- Closes the outer end of a short cable duct on a robot's base and carries the connector where the supply leads plug in.
- Duct: steel hollow section 120 × 80 mm, 5 mm wall, outer corner radius 10 mm. Datum: the centre of its end.
- Connector: centred on the datum, with a flange 113 × 43 mm. Its body, 80 × 34 mm, reaches back into the duct. Four M4 screws at 103 × 32 mm.
- An earth lead ends here in an M6 ring terminal 12 mm wide, which must lie flat beside the connector's flange.
- Load: hand force when plugging, and the weight of a 26 mm cable.
- Indoors, in bran dust.
- 120 a year.

The plate has to close the duct, hold the connector and give the earth a sound thread. I cut it by laser from S235, which welds straight to the duct. Its outline is the duct's own, 120 × 80 mm with 10 mm corners, so one weld runs round the edge.

The window is 82 × 36 mm and leaves the connector's body 1 mm on each side. At 6 mm thick, the plate gives the M4 screws one and a half diameters of thread and the earth screw one diameter, so no nuts are needed inside the duct.

The earth thread sits 35 mm across and 31 mm up from the centre. The terminal's edge is then 25 mm up, 3.5 mm clear of the connector's flange. All the threads open inside the duct's walls, where a tap can run through.

The model, in build123d:

```python
"""Socket plate."""

import functools
from build123d import *

TUBE_W = 120
TUBE_H = 80
TUBE_R = 10
SOCKET_PLATE_T = 6
SOCKET_CUT = (82, 36)
SOCKET_PITCH = (103, 32)
BASE_EARTH = (35, 31)
CUT = Mode.SUBTRACT
CENTRE = [(0, 0)]


def corners(dx, dy):
    return [(x, y) for x in (-dx / 2, dx / 2) for y in (-dy / 2, dy / 2)]


def spot(u, v, w, axis):
    """The point that lies at (u, v) across an axis and at w along it."""
    return {"z": (u, v, w), "y": (u, w, v), "x": (w, u, v)}[axis]


def rod(d, a, b, at=CENTRE, axis="z", mode=Mode.ADD):
    with Locations(*[spot(u, v, (a + b) / 2, axis) for u, v in at]):
        Cylinder(d / 2, abs(b - a), rotation={"z": (0, 0, 0), "y": (90, 0, 0), "x": (0, 90, 0)}[axis], mode=mode)


def hole(d, a, b, at=CENTRE, axis="z"):
    rod(d, a, b, at, axis, CUT)


def named(name, shape):
    shape.label = name
    return shape


def piece(make):
    """Gives a piece the name of its function, and builds it once."""
    return functools.cache(lambda: named(make.__name__[5:].replace("_", " ").capitalize(), make()))


@piece
def make_socket_plate():
    with BuildPart() as p:
        with BuildSketch():
            RectangleRounded(TUBE_W, TUBE_H, TUBE_R)
            RectangleRounded(*SOCKET_CUT, 3, mode=CUT)
        extrude(amount=SOCKET_PLATE_T)
        hole(4, 0, SOCKET_PLATE_T, corners(*SOCKET_PITCH))
        hole(6, 0, SOCKET_PLATE_T, [BASE_EARTH])
    return p.part


result = make_socket_plate()
```
